- Job: joins the drive of a portable paint sprayer to its two tubular legs.
- Datum: X = 0 is the rear face of the drive's front housing, with the rear negative; Y = 0 is the drive's centre plane; Z = 0 is the plate's underside.
- Above: a cast foot, X 0 to −95 and Y −66 to 62, with M6 threads at X −38 and −84, Y ±55. The sprayer runs on 230 V, and its stand is earthed through this seat, metal to metal.
- Below: two steel tubes of 28 mm, to be joined for good. They run along X at Y 1 and Y 31, from X −19 rearward, and begin to spread at X −103.
- Room: the front housing reaches below the plate from X = 0 forward; a paint manifold passes at Y −66.5.
- Load: 420 N up at the carrying handle with the legs caught. It acts 60 mm behind the middle of the screws, so each rear screw pulls 380 N.
- Outdoor use, wet paint. 8,000 a year.

The legs are to be welded on, so the plate is S235 steel, stamped flat in one go and coated together with the stand. The top face is masked where the foot sits, as paint there would cut the stand off from earth.

It measures 116 × 132 × 4 mm. The front edge at X −3 clears the housing by 3 mm, and the side edge at Y −66 clears the manifold by 0.5 mm. The rear edge at X −119 reaches past the start of the tubes' spread, which gives about 100 mm of tube to weld.

A rear screw pulls 380 N at 56 mm from the nearest tube. Taken by the rear half of the plate alone, that is 380 × 56 / 155 mm³ = 137 MPa, against a yield of 235.

The four holes are 6.6 mm for M6 screws. They leave 7.7 mm of metal to the side edges, nearly twice the thickness, so punching doesn't bulge the edge. The corners are rounded to 5 mm.

CAD program (CadQuery, mm):

```python
"""Stand plate."""

import cadquery as cq

PLATE_T, PLATE = 4, [(-119, -66), (-3, -66), (-3, 66), (-119, 66)]
FOOT_BOLTS = [(x, z) for x in (-55, 55) for z in (-38, -84)]

plate = (
    cq.Workplane("XY")
    .polyline(PLATE)
    .close()
    .extrude(PLATE_T)
    .edges("|Z")
    .fillet(5)
    .faces(">Z")
    .workplane(origin=(0, 0, 0))
    .pushPoints([(z, x) for x, z in FOOT_BOLTS])
    .hole(2 * 3.3)
)

result = plate
```
